On a motor starter, the handle is on the door but the isolator stays in the box. This part turns with the knob and picks up the isolator's shaft each time the door shuts. Distances are from the door's outer face, on the handle's axis.

- Knob, in front: a square socket from 7 to 21 mm, 7.1 mm wide at its mouth and 6.86 mm at its end, then a 3.2 mm hole to a screw seat at 23.5 mm.
- Bearing: a 10.3 mm bore from 1.4 to 6.7 mm in front, with a 10 × 1.5 mm O-ring.
- Door: 2 mm thick, 11 mm hole. The part must not pull out forwards.
- Shaft, behind: 6 mm square, its tip at 8.5 mm. A 3 × 16 mm cross pin is centred at 13 mm. Both may lie 4 mm nearer or farther.
- Room behind: 23.4 mm diameter, to 19.5 mm.
- Torque 2.3 N m over 90 degrees.
- IP65, -20 to +40 °C; 2,000 a year.

The shaft has to slide in freely, yet turn with the knob, so the rear end is a socket with a slot for the cross pin. The whole part is one moulding in glass-filled polyamide, which also insulates the knob from the shaft.

- The socket is 9.6 mm round, for a shaft 8.5 mm across its corners, with a slot of 17.2 × 3.5 mm for the pin. It runs from 19 to 4.2 mm behind the door's face, so it still drives with the shaft 4 mm long or short. A 0.9 mm chamfer leads the shaft in.
- The pin presses on each side at about 6.4 mm radius: 2.3 N m / (2 × 0.0064 m) = 180 N.
- The socket's shoulder lies 0.2 mm behind the door, and is too wide for the 11 mm hole.
- A 7 mm square carries the knob, at about 2,300 N mm / (0.208 × 7³ mm³) = 32 MPa in shear.
- The rear hollow and the knob screw's hole stop 3 mm apart, so no water runs through the middle.

The model, in build123d:

```python
"""Coupling. Its square turns with the knob; its slotted socket takes the shaft's cross pin as the door shuts."""

from contextlib import contextmanager
from build123d import *

CUT, CENTRE, DRAFT = Mode.SUBTRACT, [(0, 0)], 1
DOOR_SHEET = 2
SPINDLE = 10
SQUARE = 7
KNOB_FLOOR = 7
SQUARE_TOP = 21
SOCKET_END = -19
THRUST_Z = -DOOR_SHEET - 0.2
PILOT = 2.4
WALL = 2
PIN = 3


@contextmanager
def extruded(z0, z1, mode=Mode.ADD, draft=DRAFT, plane=Plane.XY):
    """Extrudes the sketch drawn inside it from z0 to z1, narrowing by the draft."""
    with BuildSketch(mode=Mode.PRIVATE) as sketch:
        yield
    way = (0, 0, abs(z1 - z0))
    prisms = [Solid.extrude_taper(f, way, draft) if draft else Solid.extrude(f, way) for f in sketch.faces()]
    add([plane.offset(z0) * (p if z1 > z0 else p.mirror(Plane.XY)) for p in prisms], mode=mode)


def pad(w, h, z0, z1, at=CENTRE, r=0, mode=Mode.ADD, draft=DRAFT, plane=Plane.XY):
    with extruded(z0, z1, mode, draft, plane), Locations(*at):
        RectangleRounded(w, h, r) if r else Rectangle(w, h)


def boss(d, z0, z1, at=CENTRE, mode=Mode.ADD, draft=DRAFT, plane=Plane.XY):
    with extruded(z0, z1, mode, draft, plane), Locations(*at):
        Circle(d / 2)


def keyhole(d, slot, length, z0, z1, mode=CUT):
    boss(d, z0, z1, mode=mode, draft=0.5)
    pad(length, slot, z0, z1, r=1, mode=mode, draft=0.5)


with BuildPart() as p:
    keyhole(14, 8, 21, THRUST_Z, SOCKET_END, Mode.ADD)
    boss(SPINDLE + 0.1, THRUST_Z, KNOB_FLOOR - 0.1, draft=0.5)
    pad(SQUARE, SQUARE, KNOB_FLOOR - 0.1, SQUARE_TOP, r=1, draft=0.5)
    keyhole(9.6, PIN + 0.5, 17.2, SOCKET_END, THRUST_Z - WALL)
    chamfer(faces().sort_by(Axis.Z)[0].inner_wires()[0].edges(), 0.9)
    boss(5, THRUST_Z - WALL, KNOB_FLOOR - 2, mode=CUT)
    boss(PILOT, SQUARE_TOP, KNOB_FLOOR + 1, mode=CUT, draft=0.5)

result = p.part
```
